On the mounting side of a robot's hub wheel, this cover closes the turning steel cup, holds one edge of the tyre and drives the tyre with 0.85 N m. Depths count from the tyre's face. The cup's rim is at 1.3 mm, radius 28.43 inside and 29.95 outside. It has four slots, 5.6 mm wide, with front edges at 6.4 mm, and 9.5 mm beside each a notch 2.2 mm wide and 3.7 mm long, flared at its mouth. The tyre has a recess of 63.8 mm diameter, 0.95 mm deep, and 32 flutes 3 mm wide between the cup and radius 31.05 mm. A fixed 24.2 mm neck passes through the middle; a 31 mm felt ring, 1.5 mm thick, seals on it. A fixed 41 mm flange lies at 2.3 mm, and the robot's carrier 5 mm in front of the face. Damp floors; 100,000 a year.

Snap hooks, drive features and a seal pocket in one piece call for injection moulding, in tough PC-ABS with 1.3 mm walls. A spigot centres the cover in the cup with 0.1 mm of interference.

Four hooks hold it. Each bends 0.4 mm over about 5.3 mm at 1.1 mm thick, a strain of 1.5 × 1.1 × 0.4/5.3² = 2.3%, once at assembly. Beside each is a pointed key, 2 mm wide, that takes the torque at about 7 N. The keys also stop the cover seating until its hooks face their slots.

Sixteen pointed dogs, 2.8 mm wide and 6 mm long, enter every other flute and turn the tyre. The 1.3 mm rim squeezes the tyre's edge by 0.35 mm while the cover is pressed home; the hooks' 0.2 mm of play then lets it back, which leaves at least 0.15 mm. The bore clears the neck by 0.3 mm, and the panel rises only 1.5 mm, clear of the carrier.

CAD program (build123d, mm):

```python
"""Inner cover."""

import math
from build123d import *

DRAFT = 1  # degrees, on moulded and cast faces
LEAD_IN = 0.3
GLUE = 0.03  # bond line
SEAM_D = 63.8
FLUTES = 32
FLUTE_W = 3
NECK_D = 24.2
STATOR_D = 53
AIR_GAP = 0.4
MAGNET_T = 1.5
MAGNET_R = STATOR_D / 2 + AIR_GAP
CUP_T = 1.52
CUP_IN = MAGNET_R + MAGNET_T + GLUE
CUP_OUT = CUP_IN + CUP_T
CATCH_Z = -6.4
KEYWAY_W = 2.2
KEYWAY_AT = 9.5  # beside each slot, so that one slide punches both
WALL = 1.3
COVER_BORE = NECK_D + 0.6
RIM_R = SEAM_D / 2 - 0.05
CENTRE_R, PANEL_R, BEAD_IN, BEAD_OUT = 17.5, 27.4, 28.6, 30.5
CENTRE_Z, PANEL_Z, BEAD_Z = 1, 1.5, 0.6
SPIGOT_L, SPIGOT_PRESS = 3.5, 0.1  # interference on the diameter
HOOKS, HOOK_W, HOOK_T, HOOK_L, HOOK_SLIT, BARB = 4, 5, 1.1, 6.4, 1, 0.4
HOOK_PLAY = 0.2  # lets the barbs drop in; the tyre's bead takes it up
KEY_W, KEY_TIP, KEY_POINT = KEYWAY_W - 0.2, 0.6, 0.8  # one key beside each hook
DOGS, DOG_R, DOG_W, DOG_T, DOG_H = FLUTES // 2, CUP_OUT + 0.1, FLUTE_W - 0.2, 1, 6
DOG_TIP, DOG_POINT = 0.5, 1.8  # the hooks are longer, and centre the cover first
FELT_D = 31
FELT_T = 1.5
RIBS, RIB_W = 6, 0.95


def lean(height, angle=DRAFT):
    return height * math.tan(math.radians(angle))


def outline(corners, plane=Plane.XZ):
    """A closed sketch through (a, b) or (a, b, corner radius); on Plane.XZ these are radius and level."""
    with BuildSketch(plane) as sketch:
        with BuildLine():
            Polyline(*[corner[:2] for corner in corners], close=True)
        make_face()
        for a, b, radius in (corner for corner in corners if len(corner) == 3):
            fillet(sketch.vertices().sort_by_distance((a, b, 0))[0], radius)
    return sketch.sketch


def both_sides(half, middle=0):
    """The corners of an upright outline that is symmetric about a middle, from those of one side."""
    return [(middle + way * across, *rest) for way in (1, -1) for across, *rest in half[::way]]


def hook():
    """A springy tongue in place of a piece of the spigot, about the x axis; its barb catches in the rotor cup."""
    back, catch_z, tip = CUP_IN - 0.05, CATCH_Z - HOOK_PLAY, -WALL - HOOK_L
    with BuildPart() as tongue:
        revolve(outline([(back, -WALL), (back, catch_z), (CUP_IN + BARB, catch_z), (CUP_IN + BARB, catch_z - 0.15), (back, tip),
                         (back - HOOK_T + lean(HOOK_L, DRAFT / 2), tip), (back - HOOK_T, -WALL)]), Axis.Z)
        extrude(hook_room(HOOK_W), amount=-HOOK_L, taper=DRAFT, mode=Mode.INTERSECT)
    return tongue.part


def hook_room(width):
    with BuildSketch(Plane.XY.offset(-WALL)) as room:
        with Locations((CUP_IN, 0)):
            Rectangle(4 * WALL, width)
    return room.sketch


def hook_notch():
    with BuildPart() as notch:
        extrude(hook_room(HOOK_W + 2 * HOOK_SLIT), amount=-HOOK_L, taper=-DRAFT)
    return notch.part


def key():
    """A pointed rib on the spigot, beside the hook on the x axis. It stands on the cup's rim until the hooks face their slots."""
    tip, root, end = -WALL - SPIGOT_L, CUP_IN - WALL / 2, CUP_OUT - 0.1
    side = [(KEY_TIP / 2, tip), (KEY_W / 2 - lean(SPIGOT_L, DRAFT / 2), tip + KEY_POINT), (KEY_W / 2, -WALL)]
    with BuildPart() as rib:
        extrude(outline(both_sides(side, KEYWAY_AT), Plane.YZ), amount=RIM_R, dir=(1, 0, 0))
        revolve(outline([(root, -WALL), (end, -WALL), (end - lean(SPIGOT_L), tip), (root, tip)]), Axis.Z, mode=Mode.INTERSECT)
    return rib.part


def dog():
    """A pointed finger that lies outside the cup, in a flute of the tyre, about the x axis."""
    draft = 2 * lean(DOG_H - DOG_POINT, DRAFT / 2)
    with BuildPart() as finger:
        for depth, thickness, width in ((0, DOG_T, DOG_W), (DOG_H - DOG_POINT, DOG_T - draft, DOG_W - draft), (DOG_H, DOG_T - 1.5 * draft, DOG_TIP)):
            with BuildSketch(Plane.XY.offset(-WALL - depth)):
                with Locations((DOG_R + DOG_T / 2, 0)):
                    Rectangle(thickness, width)
        loft(ruled=True)
    return finger.part


spigot, tip = CUP_IN + SPIGOT_PRESS / 2, -WALL - SPIGOT_L
pocket_z, pocket_r = CENTRE_Z - WALL, FELT_D / 2
with BuildPart() as cover:
    revolve(outline([
        (COVER_BORE / 2, CENTRE_Z), (CENTRE_R - 0.2, CENTRE_Z), (CENTRE_R + 0.1, PANEL_Z, 0.5),  # sunk centre
        (PANEL_R - 0.05, PANEL_Z, 0.6), (PANEL_R, 0), (BEAD_IN, 0),  # raised panel and groove
        (BEAD_IN + 0.05, BEAD_Z, 0.5), (BEAD_OUT - 0.05, BEAD_Z, 0.5), (BEAD_OUT, 0),  # bead
        (RIM_R - lean(WALL), 0, 0.2), (RIM_R, -WALL),  # rim, which lies in the tyre's rebate
        (spigot, -WALL), (spigot, tip + 2 * LEAD_IN), (spigot - LEAD_IN, tip), (spigot - WALL + 0.1, tip),  # spigot
        (spigot - WALL, -WALL - 0.2, 0.6), (PANEL_R - WALL, PANEL_Z - WALL - 0.6), (PANEL_R - WALL - 0.05, PANEL_Z - WALL, 0.4),
        (pocket_r + 1.2, PANEL_Z - WALL, 0.4), (pocket_r + 1.1, pocket_z - FELT_T),  # wall round the felt
        (pocket_r + 0.15, pocket_z - FELT_T), (pocket_r, pocket_z), (COVER_BORE / 2 + LEAD_IN, pocket_z), (COVER_BORE / 2 + lean(WALL), pocket_z + LEAD_IN)]), Axis.Z)
    with BuildSketch(Plane.XY.offset(PANEL_Z - WALL)):
        with PolarLocations(pocket_r + 0.6, 2 * RIBS):
            Rectangle(PANEL_R - pocket_r - 1.2, RIB_W, align=(Align.MIN, Align.CENTER))
    extrude(amount=-0.8, taper=DRAFT)
    with PolarLocations(0, HOOKS):
        add(hook_notch(), mode=Mode.SUBTRACT)
        add(hook())
        add(key())
    with PolarLocations(0, DOGS, 180 / DOGS):  # the cup drives the cover by the keys, and the cover the tyre by the dogs
        add(dog())

result = cover.part
```
